This part lets a chemist turn a small laboratory valve with two fingers and see from across the bench whether it is open.

It crosses the head of the valve's PTFE plug. Take the crossing of the two axes as datum. The head is 13 mm in diameter, with a 6 mm hole right through. On the entry side a 7 mm spot face has its floor 5.3 mm from the datum. The handle goes in from that side, without tools or adhesive at the user's end, and must stay put when the plug is taken out for rinsing.

Turning the plug takes up to 0.25 N·m, with no more than 10 N at each finger. The valve's glass barrel ends 10 mm from the handle's axis; anything within 8 mm of that axis clears the glass all round. Solvent splashes and 0 to 110 °C are normal. Quantity: 3,000 a year.

Two fingers at 10 N each need a lever of at least 25 mm between them. A 39 mm bar with 6 mm long ends puts them 33 mm apart, so 0.25 N·m takes 7.6 N each.

I mould it in red polypropylene, which is easy to see and stands splashes. The mould parts along the axis, so the round sections release by themselves. The ends are 5.6 mm, to pass the 6 mm hole.

The middle is 6.15 mm across. With a moulding scatter of 0.1 mm it is 0.05 to 0.25 mm tight in a true 6 mm hole. Two flutes and two flats divide it into four ribs; the flutes core out the thick section and the flats keep the flash off the fit. A 6.8 mm collar stops on the spot face and sets the depth.

Even taking only the 3 × 5.4 mm web at the centre, bending is 125 / 14.6 = 8.6 MPa. PTFE creeps, so the grip after heating needs a test.

The part in CadQuery (millimetres):

```python
"""Handle. A bar with swollen ends; one passes through the plug's head, and the ribbed middle is pressed in up to the collar."""

import cadquery as cq

HEAD_D = 13
HANDLE_L = 39
HANDLE_D = 5
HANDLE_FLARE = 2
KNOB_D, KNOB_L, KNOB_NECK = 5.6, 6, 4.6
COLLAR_D, COLLAR_T = 6.8, 1
SEAT_AT = 5.3
HANDLE_HOLE, HANDLE_TIGHT = 6, 0.15  # press fit on four ribs, tight over all the moulding's scatter of 0.1
GRIP_L, GRIP_FLATS = 10, 5.4  # the flats keep the flash off the fit
FLUTE_W, FLUTE_WEB, FLUTE_DRAFT = 2.5, 3, 5  # two flutes core out the grip and part its ribs


def half_section(points):
    """A face to revolve about Z, through (r, z) or (r, z, corner radius)."""
    outline = [p[:2] for p in points]
    section = cq.Sketch().polygon(outline + outline[:1])
    for r, z, radius in [p for p in points if len(p) == 3]:
        section = section.reset().vertices(cq.selectors.NearestToPointSelector((r, z, 0))).fillet(radius)
    return cq.Workplane("XZ").placeSketch(section.reset())


grip, bar, knob, collar = (HANDLE_HOLE + HANDLE_TIGHT) / 2, HANDLE_D / 2, KNOB_D / 2, COLLAR_D / 2
end, knob_at, head = HANDLE_L / 2, HANDLE_L / 2 - KNOB_L, HEAD_D / 2

# grip
handle = (
    half_section([(0, 0), (grip, 0), (grip, GRIP_L / 2), (bar, head + HANDLE_FLARE), (0, head + HANDLE_FLARE)])
    .revolve()
    .intersect(cq.Workplane("XY").box(HEAD_D, GRIP_FLATS, HANDLE_L))
)

# bar and knob
handle = handle.union(
    half_section([
        (0, 0), (bar, 0), (bar, knob_at - 1, 1), (KNOB_NECK / 2, knob_at - 0.3, 0.6),
        (knob, knob_at + 0.7, 2), (knob, end, 1.5), (0, end)]).revolve()
)
handle = handle.union(handle.mirror("XY"))

# collar
handle = handle.union(
    half_section([
        (0, SEAT_AT), (collar, SEAT_AT), (collar, SEAT_AT + COLLAR_T, 1), (bar, head + 1, 3),
        (bar, knob_at - 2), (0, knob_at - 2)]).revolve()
)

flute = (
    cq.Workplane("YZ", origin=(FLUTE_WEB / 2, 0, 0))
    .slot2D(GRIP_L, FLUTE_W, 90)
    .extrude(grip, taper=-FLUTE_DRAFT)
)

result = handle.cut(flute).cut(flute.mirror("YZ"))
```
